A sealed underwater housing has one port through which it is pumped down for its leak test and vented before it is opened. I need the plug that closes this port, two a year.

The port goes through an 11 mm aluminium wall. From the outer face it has a recess 15.2 across and 1.6 deep for an 11 x 2 O-ring, a plain 10.2 hole to 4 mm depth, and an M10 x 1.5 thread from there on. The next fitting's centre is 26 mm away and reaches 10.4 mm from its own centre. Inside, 35 mm are free behind the wall.

Outside pressure is up to 1.0 MPa, in salt water. People undo it with wet hands at the poolside.

Pressure works for this plug: 1.0 MPa on the 15.2 recess presses the head down with about 180 N, so the thread only has to hold the ring squeezed when the housing is at the surface.

It is turned from 6061-T6 bar, the wall's own metal, and anodised all over against salt water. The 18 mm head covers the recess with a rim of 1.4 mm and bears metal to metal, which fixes the ring's squeeze. At 9 mm high it gives fingers room, and it leaves 6.6 mm to the next fitting. Wet fingers would slip on a smooth side, so it has a straight knurl of 0.8 mm pitch, cut 0.3 mm deep before anodising. Its grooves lie across the pull of the fingers that turn it. They start 1 mm above the seat, so that the rim stays whole, and run out through the chamfer. The M10 shank is 18 long with a 1 mm lead-in. It fills all 7 mm of thread in the wall and stands 7 mm out behind. The plug is solid, so there is no second leak path.

The part in CadQuery (millimetres):

```python
"""Vent plug. Closes the port through which the hull is pumped down for its leak test, and vented before a cap is unscrewed."""

import cadquery as cq

PORT_M = 10
PEN_HEAD_D = 18
PEN_HEAD_H = 9
PEN_SHANK = 18
KNURL_GROOVES, KNURL_DEPTH, KNURL_START = 70, 0.3, 1  # 0.8 pitch; starts above the seat, so that the rim stays whole


def half_section(points):
    """The (radius, z) outline of a turned piece."""
    return cq.Workplane("XZ").polyline(points).close()


PEN_OUTSIDE = [(PORT_M / 2 - 1, -PEN_SHANK), (PORT_M / 2, 1 - PEN_SHANK), (PORT_M / 2, 0), (PEN_HEAD_D / 2, 0), (PEN_HEAD_D / 2, PEN_HEAD_H - 0.8), (PEN_HEAD_D / 2 - 0.8, PEN_HEAD_H)]

plug = half_section([(0, -PEN_SHANK), *PEN_OUTSIDE, (0, PEN_HEAD_H)]).revolve(360, (0, 0, 0), (0, 1, 0))

# straight knurl for wet fingers, cut before anodising
knurl = (
    cq.Workplane("XY", origin=(0, 0, KNURL_START))
    .polarArray(PEN_HEAD_D / 2, 0, 360, KNURL_GROOVES)
    .polygon(4, 2 * KNURL_DEPTH)
    .extrude(PEN_HEAD_H)
)

result = plug.cut(knurl)
```
